The case of a wind generator turns round a fixed neck. This part closes the case from below, keeps the lower bearing in, and gives a rubber seal its running face.

Heights in mm from the bearing's lower face, up positive:
- Bearing: outer ring 72 across, 62 inside. Its shield and inner ring must not be touched.
- Case: flat face at +2, 118 across; a pilot of 83.9 reaches down to +0.3. Four M5 threads on a 98 circle, the first at −96°. An O-ring of 1.5 cord lies round the bearing.
- Neck: 45 across, stepping out to 54 at −9. The V-ring on it needs a smooth face at −2, touches at 55 across, and must be sheltered from rain.
- The rotor's weight doesn't rest here; only upward jolts do.
- Up to 720 rpm, outdoors, no greasing.
- A raised hand may reach the underside, so nothing may stick out.
- 2,000 a year.

Little force acts here, so the cap can be a thin disc. What matters is that its faces run true. I turn it from a slice of 6061 bar, 118 mm across and 6 mm thick at the rim.

On top, a recess 84 mm wide and 2 mm deep fits over the case's pilot and centres the cap. Its floor meets the bearing's outer ring and closes the O-ring's groove. The pilot's end stays 0.3 mm clear, so the cap seats on the wide face round its screws. Inside 63 mm the floor drops another 0.5 mm, clear of the shield and inner ring.

Below, a recess 60 mm wide and 2 mm deep holds the running face, so the seal's lip works behind a rim and out of the rain. At 720 rpm the lip rubs at π × 0.055 × 12 = 2.1 m/s. Bare aluminium would wear, so the cap is hard anodised; only its outside is painted.

The 47 mm bore leaves 1 mm round the neck. Countersunk screws keep the underside smooth.

CAD program (build123d, mm):

```python
"""Bearing cap. Shuts the lower bearing's outer ring in. The V-ring's lip runs in the recess beneath, out of the rain.
Here z = 0 lies 54 mm below the bearing's lower face."""

import math
from collections import namedtuple
from build123d import *

BoltCircle = namedtuple("BoltCircle", "radius count first d length")  # first: the angle of the first bolt; d and length are the bolt's
NECK_TOP = 45
BOSS_D = 118
CAP_Z = 50
CASE_Z = 56
RIM_ROUND = 1
CAP_SCREWS = BoltCircle(radius=49, count=4, first=-96, d=5, length=16)
CAP_SINK_D = 11.2
CAP_BORE, CAP_PILOT_D, CAP_RELIEF = 47, 84, 0.5  # the relief clears shield and inner ring
LOWER_BEARING_Z = 54
SHOULDER_D = 63
SEAL_W = 7
SEAL_ROOM_D = 60
TOOL_R = 0.4  # in the inside corners of turned faces
CLEARANCE = {4: 4.5, 5: 5.5, 6: 6.6, 8: 9, 12: 13.5}  # ISO 273
SEAL_FACE_Z = NECK_TOP + SEAL_W


def polar(radius, angle, z=0):
    return Vector(radius * math.cos(math.radians(angle)), radius * math.sin(math.radians(angle)), z)


def circle_of(pattern, z=0, flip=False):
    """The places on a bolt circle, looking up, or down if flipped."""
    return [Pos(polar(pattern.radius, pattern.first + 360 * k / pattern.count, z)) * Rot(180 * flip, 0, 0) for k in range(pattern.count)]


def half_section(*corners):
    """The half section of a round piece, from corners (diameter, z) or (diameter, z, radius)."""
    with BuildSketch(Plane.XZ, mode=Mode.PRIVATE) as section:
        Polygon(*[(d / 2, z) for d, z, *_ in corners], align=None)
        for d, z, *radius in corners:
            if radius:
                fillet(section.vertices().sort_by_distance((d / 2, z, 0))[0], radius[0])
    return section.sketch


relief_z = LOWER_BEARING_Z - CAP_RELIEF
with BuildPart() as cap:
    revolve(half_section((CAP_BORE, SEAL_FACE_Z), (SEAL_ROOM_D, SEAL_FACE_Z, TOOL_R), (SEAL_ROOM_D, CAP_Z), (BOSS_D, CAP_Z, RIM_ROUND),
                         (BOSS_D, CASE_Z, 0.5), (CAP_PILOT_D, CASE_Z, 0.5), (CAP_PILOT_D, LOWER_BEARING_Z, TOOL_R), (SHOULDER_D, LOWER_BEARING_Z),
                         (SHOULDER_D - 2, relief_z), (CAP_BORE, relief_z)), Axis.Z)
    with Locations(*circle_of(CAP_SCREWS, CAP_Z, flip=True)):
        CounterSinkHole(CLEARANCE[CAP_SCREWS.d] / 2, CAP_SINK_D / 2, counter_sink_angle=90)

result = cap.part
```
